When a sweeping robot brakes hard it tips forward on to a small castor, and this bracket holds that castor in front of the roller chamber. Measured from the chamber's front face and from the floor, the castor's M10 stem stands 54 mm ahead, on the centre line, and its top plate seats at a height of 86. The chamber's face has four M5 threads, 28 mm to each side of the centre, at heights of 112 and 134. An 18 mm shaft crosses 48 mm ahead at a height of 155. The floor pushes up with as much as 900 N for a moment, and the castor's wheel trails its stem by 22 mm in any direction. 300 are needed a year.

An upward push far out in front bends the bracket most at the lower screws. An angle of 3 mm sheet, laser cut and folded once, is enough if it is wide. It has 150 mm at the wall, which less two 5.5 mm holes gives 139 × 3² / 6 = 208.5 mm³.

With the wheel turned sideways the load acts 52.5 mm from the leg's middle: 900 × 52.5 / 208.5 = 227 MPa. If the wheel points forward the lever is 74.5 mm and the stress 900 × 74.5 / 208.5 = 322 MPa. That case is not rare: the castor hangs 16 mm clear of the floor, and braking itself can swing its wheel forward. Mild steel yields at 235, so the bracket is S355, which yields at 355. With only 130 mm at the wall the stress would be 376 MPa, 6 % over that, and the bracket would take a set.

Toward the castor the moment falls, so the foot narrows from 150 to 40 mm. The upright leg ends at 144, 10 mm above the upper screws. Zinc plating protects it near the floor.

The part in FreeCAD (millimetres):

```python
"""Tip bracket, drawn in its place in the robot: x to the right, y forward from the robot's rear face, z up from the floor.
The chamber's front face lies at y = 552."""

import math

import FreeCAD as App
import Part
from FreeCAD import Vector

SIDES = (-1, 1)  # left, right
WALL = 3  # sets the length of the drills
CLEAR = {3: 3.4, 4: 4.5, 5: 5.5, 6: 6.6, 8: 9, 10: 11}  # clearance holes; a hole of the thread's own size is tapped
PLATE = 3
CHIMNEY_Y = 430
CHAMBER = [(CHIMNEY_Y + PLATE, 182), (549, 182), (549, 45)]  # inside of the roller hood
CHAMBER_FRONT = CHAMBER[-1][0] + PLATE
CASTOR_H = 70
TIP_Y, TIP_Z, TIP_W, TIP_H, TIP_NOSE = 606, CASTOR_H + 16, 150, 58, 20  # anti-tip castor; it clears a 1:12 ramp and a 13 mm sill
TIP_BOLTS = [(s * 28, TIP_Z + z) for s in SIDES for z in (26, 48)]


def on_holes(shape, spots, normal, d, deep=4 * WALL):
    """Drills through a wall at spots, along its normal."""
    return shape.cut([Part.makeCylinder(d / 2, deep, spot - normal * (deep / 2), normal) for spot in spots])


def both_sides(half):
    """A symmetric outline from its right half."""
    return [*half, *((-u, v) for u, v in reversed(half))]


def folded(corner, y_end, z_end, t):
    """Section of an angled sheet with its outer corner at corner, with an inner radius of one thickness."""
    x, y, z = corner
    bend_y, bend_z = y + 2 * t, z + 2 * t

    def bend(r):
        k = r * math.sqrt(0.5)
        return Part.Arc(Vector(x, bend_y - r, bend_z), Vector(x, bend_y - k, bend_z - k), Vector(x, bend_y, bend_z - r)).toShape()

    def line(a, b):
        return Part.LineSegment(Vector(x, *a), Vector(x, *b)).toShape()

    return Part.Face(Part.Wire([
        line((y, z_end), (y, bend_z)),
        bend(2 * t),
        line((bend_y, z), (y_end, z)),
        line((y_end, z), (y_end, z + t)),
        line((y_end, z + t), (bend_y, z + t)),
        bend(t).reversed(),
        line((y + t, bend_z), (y + t, z_end)),
        line((y + t, z_end), (y, z_end)),
    ]))


section = folded((-TIP_W / 2, CHAMBER_FRONT, TIP_Z), TIP_Y + TIP_NOSE, TIP_Z + TIP_H, PLATE)
bracket = section.extrude(Vector(TIP_W, 0, 0))

outline = both_sides([(TIP_W / 2, CHAMBER_FRONT), (TIP_W / 2, CHAMBER_FRONT + TIP_NOSE), (TIP_NOSE, TIP_Y + TIP_NOSE)])
points = [Vector(x, y, 0) for x, y in outline]
bracket = bracket.common(Part.Face(Part.makePolygon(points + points[:1])).extrude(Vector(0, 0, TIP_Z + TIP_H)))

bracket = on_holes(bracket, [Vector(x, CHAMBER_FRONT, z) for x, z in TIP_BOLTS], Vector(0, 1, 0), CLEAR[5])
bracket = on_holes(bracket, [Vector(0, TIP_Y, TIP_Z)], Vector(0, 0, 1), CLEAR[10])

result = bracket.removeSplitter()
Part.show(result)
```
